We need a screw closure for a single-use polypropylene sample tube that may be stored at -80 °C. Depths are in mm below the tube's rim.

The rim is 17.3 outside with a flat land 0.5 wide. The mouth narrows from 16.3 at the rim to 15.3 ±0.06 at 1.3, and stays straight to 3.0. A right-hand round thread runs from 2.5 to 8.5: 18.8 over its crests, 17.44 at its roots, pitch 2, two starts. The barrel below is 16.9, and a scale line with its upper edge at 11.2 must stay in sight.

Capping machines accept 21.3 to 23.5 across and 10 to 12 high, with at most 3.3 above the rim. Closing torque reaches 0.5 N·m; a gloved hand must open it below 0.4. The inside touches the sample, and the closed tube is sterilised by radiation. Yearly need: 2 million.

Sealing at -80 °C is the hard part. A ring plug, 3 mm deep and moulded with the roof, does it without a liner. Its land is 15.55 mm, 0.25 over the mouth. Tolerances of ±0.06 on both can take 0.12 and the cold about 0.09, so 0.04 remains. Below the land it tapers 6° a side to 15.3 mm, and a 0.2 mm chamfer brings the nose to 14.9 mm, which enters freely. The rim then stops on the roof.

HDPE stays tough in the freezer and is soft enough for the plug to give. The cap is injection moulded on a core that unscrews, so the thread runs on up to the rounded corner under the roof.

At 22.5 by 11.5 mm it suits the machines, and its skirt ends 10.2 mm below the rim, above the scale line. Seventy-two flutes, 0.3 mm deep, give grip; they follow the 0.75° draft and stop at a plain band. The roof is 1.3 mm thick, with a shallow recess for the gate.

CAD program (FreeCAD, mm):

```python
"""Cap. Z points up from the skirt's open end; the tube's rim meets the roof at z = 10.2.

length, tube_h, neck_z and cap_z are heights above the tube's tip, with the cap closed.
"""

import math

import FreeCAD as App
import Part
from FreeCAD import Vector

length = 120
mouth_d = 15.3
rim_h = 2.5
thread_d, thread_h = 19, 6
thread_chamfer = 0.4
cap_d, cap_h = 22.5, 11.5
band_h, band_r = 1.2, 0.3  # plain band and its rounded edge
ribs = 72
flute_w, flute_depth, flute_r = 0.8, 0.4, 0.25  # the vee between two ribs, and its rounded root
top_r = 0.4  # rounded top edge
draft = 0.75
roof = 1.3
skirt_bore = 19.6
root_r = 0.6  # inside corners under the roof
plug_root_r = 0.3  # outside the plug, within the mouth's lead-in
plug_h, plug_wall = 3, 0.9
land_h = 1.6  # the plug's straight sealing land, from the roof
plug_angle = 6  # a side, below the land: it wedges the plug into its seat
nose = 0.2  # chamfer that leads the plug in
squeeze = 0.25  # land over seat, on the diameter; about 0.09 of it goes at -80 C
recess_d, recess_h = 3, 0.3  # the gate breaks on its floor
tube_h = length - roof
neck_z = tube_h - rim_h - thread_h
cap_z = length - cap_h
thread_z = neck_z - cap_z  # where the thread begins inside the cap
mouth_r = mouth_d / 2
plug_r = mouth_r + squeeze / 2
ceiling = cap_h - roof
Z = Vector(0, 0, 1)


def vee(width, depth, root):
    """Section of a groove in a face at x = 0: a vee toward -x, its root rounded."""
    half = math.atan2(width, 2 * depth)
    flank = root / math.tan(half)
    x, y = -depth + flank * math.cos(half), flank * math.sin(half)
    bottom = Vector(-depth + root / math.sin(half) - root, 0, 0)
    arc = Part.Arc(Vector(x, y, 0), bottom, Vector(x, -y, 0)).toShape()
    sides = Part.makePolygon([Vector(x, -y, 0), Vector(depth, -width, 0), Vector(depth, width, 0), Vector(x, y, 0)])
    return Part.Face(Part.Wire([arc] + sides.Edges))


def circles(shape, radius, z):
    """Circular edges of a shape about the Z axis, by radius and height."""
    return [e for e in shape.Edges if isinstance(e.Curve, Part.Circle)
            and abs(e.Curve.Radius - radius) < 1e-4 and abs(e.Curve.Center.z - z) < 1e-4]


lean, wedge = math.tan(math.radians(draft)), math.tan(math.radians(plug_angle))
nose_r, nose_z = plug_r - (plug_h - land_h - nose) * wedge, ceiling - plug_h
skirt_root, plug_root = (thread_d / 2, ceiling), (plug_r - plug_wall - plug_h * lean, ceiling)
flute = vee(flute_w, flute_depth, flute_r).extrude(Vector(0, 0, cap_h))
flute.rotate(Vector(0, 0, 0), Vector(0, 1, 0), -draft)
flute.translate(Vector(cap_d / 2 - band_h * lean, 0, band_h))

# shell, ribbed above the band
cap_top_r = cap_d / 2 - cap_h * lean
cap = Part.makeCone(cap_d / 2, cap_top_r, cap_h)
cap = cap.makeFillet(band_r, circles(cap, cap_d / 2, 0))
cap = cap.makeFillet(top_r, circles(cap, cap_top_r, cap_h))
cap = cap.cut([flute.rotated(Vector(0, 0, 0), Z, i * 360 / ribs) for i in range(ribs)])

# skirt bore, thread, rim groove and sealing plug
points = [(0, 0), (skirt_bore / 2, 0), (skirt_bore / 2 - thread_z * lean, thread_z - thread_chamfer),
          (thread_d / 2, thread_z), skirt_root, (plug_r, ceiling), (plug_r, ceiling - land_h),
          (nose_r, nose_z + nose), (nose_r - nose, nose_z), (plug_r - plug_wall, nose_z), plug_root,
          (0, ceiling), (0, 0)]
profile = Part.Face(Part.makePolygon([Vector(x, 0, z) for x, z in points]))
hollow = profile.revolve(Vector(0, 0, 0), Z, 360)
hollow = hollow.makeFillet(root_r, circles(hollow, *skirt_root) + circles(hollow, *plug_root))
hollow = hollow.makeFillet(plug_root_r, circles(hollow, plug_r, ceiling))
cap = cap.cut(hollow)

# gate recess
cap = cap.cut(Part.makeCone(recess_d / 2 - recess_h, recess_d / 2, recess_h, Vector(0, 0, cap_h - recess_h)))

result = cap
Part.show(result)
```
